Battery plates and their mats form a block with parallel sides, but the moulded cell round it tapers. Design the packing between them: two for each of six cells, 3.6 million a year.

Measured from the underside of the case, the gap on each side of the block is 0.18 mm at a height of 3 mm. It grows evenly to 1.02 mm at 99.65 mm. The cell's flat wall is 61.8 mm wide between its corner radii, and the plates are 59 mm wide. Rests in the floor end at 3 mm. Straps lie across the block from 99.65 mm upwards and overhang it by 0.8 mm on each side.

The packing must press evenly over the whole plate, at about 20 kPa. It goes on before the block is pushed down into the cell, stays in sulfuric acid for life, and must not work its way out.

An even squeeze needs a part that fills the gap exactly, so the section is a plain wedge, 0.18 mm thick at the foot and 1.01 mm at the top. It is 95.65 mm tall, from the rests to 1 mm below the straps. The straps overhang its top edge, so it can't climb out. At the full 96.65 mm it would have no play in height, and a strip slightly too wide would hold the block up off the rests. The 1 mm costs no squeeze: a rise that takes it all up alters the fit by less than 0.01 mm.

PP withstands sulfuric acid. A moulded wedge would have to fill an edge 0.18 mm thick along its full width. Extruded strip avoids that: the taper runs across the strip, rolls bring it to size, and each shim is one straight cut from it.

The cut length is 61.8 mm, the full flat of the wall. That covers the plates with 1.4 mm to spare on each side, and shields them as the block slides in. There are no holes, hooks or ribs, since squeeze and straps hold it.

The part in FreeCAD (millimetres):

```python
"""Shim. A tapered strip on each side of a group keeps its plates parallel and shields them on the way in.
Drawn lying down: height above the underside of the case runs along Y, thickness along Z from the outer plate."""

from math import radians, tan
import FreeCAD as App
import Part
from FreeCAD import Vector

DRAFT = 0.5
CELL_PITCH = 17.8
CELL_W = 65.4
CELL_R = 1.8
FLOOR = 2.2
PARTITION = 1
REST_H = 0.8
RIM_Z = 108.5
CELL_L = CELL_PITCH - PARTITION
PLATE_H = 90
POSITIVE_T = 1.6
STACK = 14.6  # between the shims; squeezes each mat by 28 %, from foot to top
LUG_H = 7
MAT_T = 1.35
FOLD_R = POSITIVE_T / 2
REST_Z = FLOOR + REST_H
PLATE_Z = REST_Z + MAT_T + FOLD_R
SHIM_W = CELL_W - 2 * CELL_R
SHIM_PLAY = 1  # in height, so that a strip rolled too wide doesn't hold the plates up off the rests
LUG_DIP = 2.5
STRAP_Z = PLATE_Z + PLATE_H + LUG_H - LUG_DIP


def cell_face(z):
    """From a cell's middle to its drafted partition, at a height."""
    return CELL_L / 2 - (RIM_Z - z) * tan(radians(DRAFT))


def shim_section():
    """From an outer plate to the drafted wall of its cell, and from the rests up to just below the straps."""
    top = STRAP_Z - SHIM_PLAY
    return [(REST_Z, 0), (top, 0), *[(z, cell_face(z) - STACK / 2) for z in (top, REST_Z)]]


points = [Vector(-SHIM_W / 2, y, z) for y, z in shim_section()]
section = Part.Face(Part.makePolygon(points + points[:1]))
shim = section.extrude(Vector(SHIM_W, 0, 0))

result = shim
Part.show(result)
```
